Background: a solenoid coil slides over a valve's stem and has to be clamped there, yet be changed in the field with an inch socket. Heights are from the coil's upper face.

Requirements:
- Stem: stud M13 x 1 from +0.7 to +5, above a 15.8 shoulder at -0.5.
- Coil: steel end plate with a 16 bore. Clamp with 4 to 6 Nm.
- Keep water out of the coil's bore with an O-ring 13 x 1.5 round the stud, squeezed 10 to 30%.
- A latch guide, 11.5 across, stands on the stud up to +13. Its side slots must be covered, and a loose-ended pin in them, reaching 11.6 across, must be kept in.
- The override knob above, 11.2 across at most, stays on when this part is removed.
- Yearly quantity 10,000.

Hexagon bar of 19.05 mm gives the 3/4 in socket size without milling. The nut is turned from it in 11SMnPb30, tapped right through and zinc plated.

The M13 x 1 thread has a bore of about 11.9 mm. That passes over the knob but leaves the latch pin no room to come out. The height of 13.3 mm covers the guide's slots to just past its top.

Underneath, a recess 16.2 mm across and 0.7 mm deep holds the O-ring. With the 0.5 mm gap to the stem's shoulder it leaves 1.2 mm for a 1.5 mm cord, a 20% squeeze, and the nut still bears metal to metal on the coil.

At 6 Nm the nut pulls about 2.3 kN. The ring between the 18.9 mm face and the recess is 74 mm², so it presses the end plate with 31 MPa. Both ends are bevelled, and the thread is countersunk at the top.

CAD program (OpenSCAD, mm):

```openscad
// Coil nut.

$fn = 192;

TAN30 = tan(30);
EDGE = 0.3;  // broken edges
NUT_D = 13;
NUT_AF = 19.05;
NUT_L = 13.3;
NUT_CORNER_D = 21.8;
NUT_FACE_D = 18.9;
NUT_BEVEL = (NUT_CORNER_D - NUT_FACE_D) / 2 * TAN30;
NUT_RECESS_D = 16.2;
NUT_RECESS_L = 0.7;
eps = 0.01;

// A solid turned about Z, from (diameter, height) corners.
module turned(corners) {
    rotate_extrude()
        polygon([for (c = corners) [c[0] / 2, c[1]]]);
}

module nut() {
    difference() {
        intersection() {
            cylinder(h = NUT_L, r = NUT_AF / 2 / cos(30), $fn = 6);
            turned([
                [0, 0],
                [NUT_FACE_D, 0],
                [NUT_CORNER_D, NUT_BEVEL],
                [NUT_CORNER_D, NUT_L - NUT_BEVEL],
                [NUT_FACE_D, NUT_L],
                [0, NUT_L]
            ]);
        }

        // bore, countersunk at the top
        translate([0, 0, -eps])
            cylinder(h = NUT_L + 2 * eps, d = NUT_D);
        translate([0, 0, NUT_L - EDGE])
            cylinder(h = EDGE + eps, r1 = NUT_D / 2, r2 = NUT_D / 2 + EDGE + eps);

        // recess in the bottom face
        translate([0, 0, -eps])
            cylinder(h = NUT_RECESS_L + eps, d = NUT_RECESS_D);
    }
}

nut();
```
